The left cheek, side and back of a robot's head, seen by the public in sun and rain. It closes in from the side over a camera drive already fitted. Twenty a year.

From the head's turning axis and the foot of the cheeks:
- the right half ends at the middle plane, 3 mm thick;
- a level 4 mm plate, underside 29 mm up, has 4.6 mm holes 104 mm left, at 50 mm ahead and 30 mm behind;
- the face panel reaches 113 mm left, down to 33 mm, and from 146 mm ahead back to 90 mm ahead;
- the neck is 104 mm across and turns with the head;
- the cap's rim is 220 mm up at the axis and rises 8 degrees forward;
- a tab under the cap has its outer face 110 mm left and takes screws at 48 mm ahead, 136 up, and 10 mm ahead, 126 up;
- the camera's motor reaches 98 mm left.

Stay within 150 mm of the middle. Hands will tug at it.

Sun rules the material: ASA keeps its strength outdoors, and at twenty a year printing needs no tool. The wall is 3 mm, and the side stands 131 mm from the middle, clear of the motor. The shell is sanded and painted.

Two 12 mm posts rise to the plate's underside, with 3.5 mm holes 15 mm deep for tapping screws driven down through it. Two 15 mm pads reach in from the side to 110.2 mm, where they meet the cap's tab. Their screw heads sink 5 mm.

Rain would run in at the seam down the back. A 2 mm lip reaches 7 mm past the middle, 0.3 mm behind the other half's wall, so water must turn a corner to get in. What still enters lands on the floor round the neck and can run out through the neck's opening; what reaches the cheek, 22 mm lower, leaves by a 4 mm drain. The neck's opening has 0.5 mm of clearance all round.

The part in build123d (millimetres):

```python
"""Left head shell. Its lip laps behind the seam down the back."""

import functools
import math
from build123d import *

DRAIN_D = 4
HEAD_W, HEAD_EDGE, HEAD_WALL = 262, 17, 3
CAP_Z, CAP_TILT = 220, 8  # the cap's rim at the pan axis; it rises toward the front
brim = lambda y: CAP_Z - y * math.tan(math.radians(CAP_TILT))
HEAD_SIDE = [(-135, 0, 20), (62, 0, 20), (76, 46, 18), (132, 68, 24), (132, brim(132), 24), (-124, brim(-124), 44), (-135, 130, 300)]  # y, z, corner radius
CHIN_W, CHIN_Z = 160, 22
FACE_W = 226
FACE_FRONT, FACE_BACK = -146, -90
FACE_SIDE = [(FACE_FRONT, 33, 16), (FACE_BACK, 33, 0), (FACE_BACK, 270, 0), (-122, 270, 0), (FACE_FRONT, 200, 60)]
DRUM_D = 104
HEAD_PLATE_Z = 29
SHELL_SCREWS = [(104, -50), (104, 30)]
HEAD_LAP, CHEEK_DRAIN = (7, 2, 0.3), (100, -95)  # width, thickness and play of the lip behind the shells' seam
TAB_X = 110
TAB_SEAT = 5
TAB_SCREWS = [(-48, 136), (-10, 126)]
BOTTOM = (Align.CENTER, Align.CENTER, Align.MIN)


def rounded_outline(corners):
    """A sketch from (x, y, radius) corners."""
    with BuildSketch() as outline:
        Polygon(*[c[:2] for c in corners], align=None)
        for x, y, r in corners:
            if r:
                fillet(outline.vertices().sort_by_distance((x, y, 0))[0], r)
    face = outline.sketch.face()
    return face if face.normal_at().Z > 0 else -face


def grown(face, by):
    """A flat outline, larger all round."""
    if not by:
        return face
    face = Face(face.outer_wire().offset_2d(by, Kind.INTERSECTION))
    return face if face.normal_at().Z > 0 else -face


def slab(x0, x1, y0, y1, z0, z1):
    return Solid.make_box(abs(x1 - x0), abs(y1 - y0), abs(z1 - z0), Plane((min(x0, x1), min(y0, y1), min(z0, z1))))


@functools.cache
def head_form(inset):
    with BuildPart() as form:
        extrude(Plane.YZ * grown(rounded_outline(HEAD_SIDE), -inset), HEAD_W / 2 - inset, both=True)
        fillet([e for f in form.faces().filter_by(Plane.YZ) for e in f.edges()], HEAD_EDGE - inset)
        chin = rounded_outline([(-CHIN_W / 2 - 8, -20, 0), (CHIN_W / 2 + 8, -20, 0), (CHIN_W / 2 - 4, CHIN_Z, 6), (-CHIN_W / 2 + 4, CHIN_Z, 6)])
        extrude(Plane.XZ * grown(chin, inset), HEAD_W, both=True, mode=Mode.SUBTRACT)
    return form.part


CAP_PLANE = Plane.XY.offset(CAP_Z).rotated((-CAP_TILT, 0, 0))


@functools.cache
def head_shell():
    half = HEAD_W / 2
    with BuildPart() as shell:
        add(head_form(0))
        add(head_form(HEAD_WALL), mode=Mode.SUBTRACT)
        split(bisect_by=Plane.YZ.offset(0.1))
        add(slab(0, FACE_W / 2 + 0.3, -200, FACE_BACK + 0.3, FACE_SIDE[0][1] - 0.3, 300), mode=Mode.SUBTRACT)
        with BuildSketch(CAP_PLANE):
            with Locations((0, -20)):
                RectangleRounded(2 * TAB_X + 1, 250, 25)
        extrude(amount=8, both=True, mode=Mode.SUBTRACT)
        with Locations((0, 0, CHIN_Z)):
            Cylinder(DRUM_D / 2 + 0.5, 12, mode=Mode.SUBTRACT)
        with Locations(*[(x, y, 1) for x, y in SHELL_SCREWS]):
            Cylinder(6, HEAD_PLATE_Z - 1, align=BOTTOM)
        with Locations(*[(x, y, HEAD_PLATE_Z) for x, y in SHELL_SCREWS]):
            Hole(1.75, 15)
        with Locations(CHEEK_DRAIN):
            Cylinder(DRAIN_D / 2, 10, mode=Mode.SUBTRACT)
        with BuildSketch(Plane.YZ.offset(half - 1)):
            with Locations(*TAB_SCREWS):
                Circle(7.5)
        extrude(amount=TAB_X + 0.2 - half + 1)
        with Locations(Plane.YZ.offset(half)):
            with Locations(*TAB_SCREWS):
                CounterBoreHole(2.3, 4.75, TAB_SEAT, 30)
    return shell.part


wide, thick, play = HEAD_LAP
band = lambda outer, inner, x: (head_form(outer) - head_form(inner)) & slab(x, wide, DRUM_D / 2 + 4, 200, 0, CAP_Z - 28)
with BuildPart() as shell:
    add(head_shell())
    add(band(HEAD_WALL - 1, HEAD_WALL + 1, 0.1))
    add(band(HEAD_WALL + play, HEAD_WALL + play + thick, -wide))

result = shell.part
```
